The cable head on a nutrunner turns on a hollow pivot, set by hand once and then locked, and seven leads and cables of up to 3 mm pass down through it. Measured from the joint between the two, the head above has an M16×1 thread 14 mm deep, and the cap below has an 18 mm reamed hole 9 mm long, with free room under it for a spring washer 1 mm high when fitted, to give some friction. An M4 set screw presses on the pivot from the side 5.3 mm below the joint; oil mist must stay out, the load is the tug of a cable, and the stations take 150 a year.

The leads want the largest bore that the M16 thread allows. At 12.5 mm it holds all seven loosely, and 0.95 mm of wall remains under the thread's run-out, the thinnest place.

The thread is 12 mm long with its run-out, so the sleeve stops on its shoulder before the head's thread ends. It is set with thread locker, which keeps a tug from unscrewing the head and shuts the thread to mist from the joint, above the O-ring. Below the shoulder a 17.95 mm journal turns in the 18 mm hole with 0.05 mm of play.

A groove of 16.4 mm floor, close under the joint, takes a 1 mm O-ring and squeezes it by a fifth. A second groove, for an 18 mm circlip, leaves just the 1 mm that the spring washer needs beneath the cap. Between the grooves the journal stays plain, so the set screw bears on full metal. But the screw's hole opens below the O-ring, and along a dry thread oil mist would creep in and down the journal. So the screw goes in with a non-hardening thread sealant, which shuts that way and stays soft, so that the screw can still be tightened once the head has been set.

Stainless 303 turns well and needs no coating that the screw could break. Thread, journal and grooves are cut in one holding, which keeps them in line.

CAD program (build123d, mm):

```python
"""Swivel sleeve, lying along X: x = 0 is the joint between head and cap, and +X points down into the cap."""

from dataclasses import dataclass
from build123d import *

FINE = 1  # pitch of all turned threads


def thread(male, d, x0, x1, left=False):
    return {"male": male, "d": d, "pitch": FINE, "left": left, "from": [x0, 0, 0], "to": [x1, 0, 0]}


@dataclass
class Round:
    """A shape turned about X. Steps run towards +X from start: (diameter, up to x), or (diameter, up to x, diameter there) for a cone."""

    start: float
    outside: list
    inside: list = ()
    grooves: list = ()  # outside: (root diameter, from x, width)
    necks: list = ()  # the same, with round corners
    recesses: list = ()  # inside
    threads: list = ()
    edge: float = 0.5  # lead-in chamfer

    @property
    def end(self):
        return self.outside[-1][1]

    def line(self, outer):
        """(x, radius) along the outside or the bore, with a chamfer on each proud corner."""
        steps, way = (self.outside, 1) if outer else (self.inside or [(0, self.end)], -1)
        radii = [(s[0] / 2, (s[2] if len(s) > 2 else s[0]) / 2) for s in steps]
        points, x = [], self.start
        for k, (r0, r1) in enumerate(radii):
            to = steps[k][1]
            before = way * (r0 - radii[k - 1][1]) if k else r0
            after = way * (r1 - radii[k + 1][0]) if k + 1 < len(steps) else r1
            c0, c1 = (min(self.edge, round(0.4 * rise, 1)) if rise > 0.4 and r0 == r1 > 0 else 0 for rise in (before, after))
            points += [(x, r0 - way * c0), (x + c0, r0), (to - c1, r1), (to, r1 - way * c1)]
            x = to
        return list(dict.fromkeys(points))


GEAR_D = 106
RELIEF = 1.6
NECK_R = 2
GLAND_DEPTH = 0.8
GLAND_W = 1.3
WAVE_FITTED = 1
SWIVEL_CLIP = (17, 21.8, 1.2)


def gland(pilot, x):
    return pilot - 2 * GLAND_DEPTH, x - GLAND_W / 2, GLAND_W


SWIVEL_Z = 49
CAP_ROOM = (33, 40, 4.2)  # width, roof, corner radius
SLEEVE_D = 18
SLEEVE_THREAD = 16
SLEEVE_BORE = 12.5
SLEEVE_GRIP = 12
SLEEVE_CLIP = SWIVEL_Z - CAP_ROOM[1] + WAVE_FITTED
SLEEVE_END, SLEEVE_SEAL = SLEEVE_CLIP + SWIVEL_CLIP[2] + 2, 1.8  # the set screw enters below the O-ring, so it goes in with thread sealant
SWIVEL_SLEEVE = Round(-SLEEVE_GRIP, [(SLEEVE_THREAD, 0), (SLEEVE_D - 0.05, SLEEVE_END)], [(SLEEVE_BORE, SLEEVE_END)],
                      grooves=[(SLEEVE_THREAD - RELIEF, -RELIEF, RELIEF), gland(SLEEVE_D, SLEEVE_SEAL), (SWIVEL_CLIP[0], SLEEVE_CLIP - 0.1, 1.3)],
                      threads=[thread(True, SLEEVE_THREAD, -SLEEVE_GRIP, -RELIEF)], edge=0.3)


def half_section(shape):
    with BuildSketch() as half:
        Polygon(*shape.line(False), *shape.line(True)[::-1], align=None)
        for d, x, width in shape.grooves:
            with Locations((x, d / 2)):
                Rectangle(width, GEAR_D, align=Align.MIN, mode=Mode.SUBTRACT)
        for d, x, width in shape.necks:
            with Locations((x, d / 2)):
                RectangleRounded(width, GEAR_D, NECK_R, align=Align.MIN, mode=Mode.SUBTRACT)
        for d, x, width in shape.recesses:
            with Locations((x, 0)):
                Rectangle(width, d / 2, align=Align.MIN, mode=Mode.SUBTRACT)
    return half.sketch


with BuildPart() as sleeve:
    revolve(half_section(SWIVEL_SLEEVE), Axis.X)

result = sleeve.part
```
